A servo steers the front wheel of a street sweeper through a gear pair, and this is the small gear on the servo's shaft. The shaft is 16 mm across with a 5 × 5 × 18 mm key and a 20 mm shoulder above, and an end screw clamps the gear against that shoulder; the large wheel has 64 teeth of module 2.5, 20° pressure angle and 20 mm face width, at a centre distance of 102.5 mm. Kerbs load the steering with up to 160 N m at the large wheel, in both directions and mostly over the same few teeth, in a guarded but dusty place; 200 are needed a year.

The centre distance leaves 2 × 102.5 / 2.5 − 64 = 18 teeth. That is just above the 17 at which a standard 20° tooth starts to be undercut, so no profile shift is needed.

At 160 N m the gear carries 160 × 18 / 64 = 45 N m, or 2,000 N at its 22.5 mm pitch radius. Bending at the tooth root is about 2,000 / (20 × 2.5 × 0.31) = 130 MPa, easy for C45. Wear matters more, since steering works the same teeth all day, so they are induction hardened after hobbing.

The gear is 24 mm long against the wheel's 20 mm, so the full face stays in mesh despite small errors in height. Each tooth is 0.15 mm thinner than nominal for backlash. The keyway lies under a tooth, with 9 mm of steel between it and the root circle.

The part in build123d (millimetres):

```python
"""Pinion."""

from math import acos, cos, degrees, pi, radians, sin, sqrt
from build123d import *

SIDES = (1, -1)
RIGHT = (1, 0, 0)
BACK = (0, 1, 0)
UP = (0, 0, 1)
KEY_PLAY = 0.06  # keyways in hubs are D10
MODULE = 2.5
PINION_TEETH = 18
BACKLASH = 0.15
GEAR_H = 24
PINION_BORE = 16
PLANES = {"x": (Plane.YZ, RIGHT), "y": (Plane.XZ, BACK), "z": (Plane.XY, UP)}
CUT = Mode.SUBTRACT


def polar(r, angle, centre=(0, 0)):
    return (centre[0] + r * cos(radians(angle)), centre[1] + r * sin(radians(angle)))


def laid(axis, at, sketch):
    """A sketch square to an axis; its two coordinates are the other two of x, y, z."""
    plane, way = PLANES[axis]
    return Pos(Vector(way) * at) * (plane * sketch)


def slab(axis, sketch, span, mode=Mode.ADD):
    """Extrudes a sketch along an axis, from one end of the span to the other."""
    extrude(laid(axis, min(span), sketch), max(span) - min(span), dir=PLANES[axis][1], mode=mode)


def pegs(axis, spots, d, span, mode=Mode.ADD):
    plane, way = PLANES[axis]
    with Locations(*(Pos(Vector(way) * (sum(span) / 2)) * plane.location * Pos(*spot) for spot in spots)):
        Cylinder(d / 2, abs(span[1] - span[0]), mode=mode)


def holes(axis, spots, d, span):
    pegs(axis, spots, d, span, CUT)


def block(x, y, z, mode=Mode.ADD):
    with Locations((sum(x) / 2, sum(y) / 2, sum(z) / 2)):
        Box(abs(x[1] - x[0]), abs(y[1] - y[0]), abs(z[1] - z[0]), mode=mode)


def keyway(bore, w, depth, span):
    """DIN 6885, toward +x in a hub."""
    block((0, bore / 2 + depth), [s * (w + KEY_PLAY) / 2 for s in SIDES], span, CUT)


def involute_wheel(teeth):
    """20 degree involute teeth, one of them centred on +x."""
    pitch = MODULE * teeth / 2
    base, tip, root = pitch * cos(radians(20)), pitch + MODULE, pitch - 1.25 * MODULE
    involute = lambda r: degrees(sqrt((r / base) ** 2 - 1) - acos(base / r)) if r > base else 0
    half = lambda r: degrees((pi * MODULE / 2 - BACKLASH) / (2 * pitch)) + involute(pitch) - involute(r)
    start = max(base, root + 0.6)
    radii = [start + (tip - start) * k / 4 for k in range(5)]
    foot = half(start) + degrees(0.45 / root)
    with BuildLine() as tooth:
        for s in SIDES:
            Spline([polar(r, s * half(r)) for r in radii])
            Line(polar(start, s * half(start)), polar(root, s * foot))
        Line(polar(tip, -half(tip)), polar(tip, half(tip)))
        Line(polar(root, foot), polar(root, 360 / teeth - foot))
    return Face(Wire([Rot(0, 0, 360 * k / teeth) * edge for k in range(teeth) for edge in tooth.edges()]))


with BuildPart() as pinion:
    slab("z", involute_wheel(PINION_TEETH), (0, GEAR_H))
    holes("z", [(0, 0)], PINION_BORE, (0, GEAR_H))
    keyway(PINION_BORE, 5, 2.3, (0, GEAR_H))

result = pinion.part
```
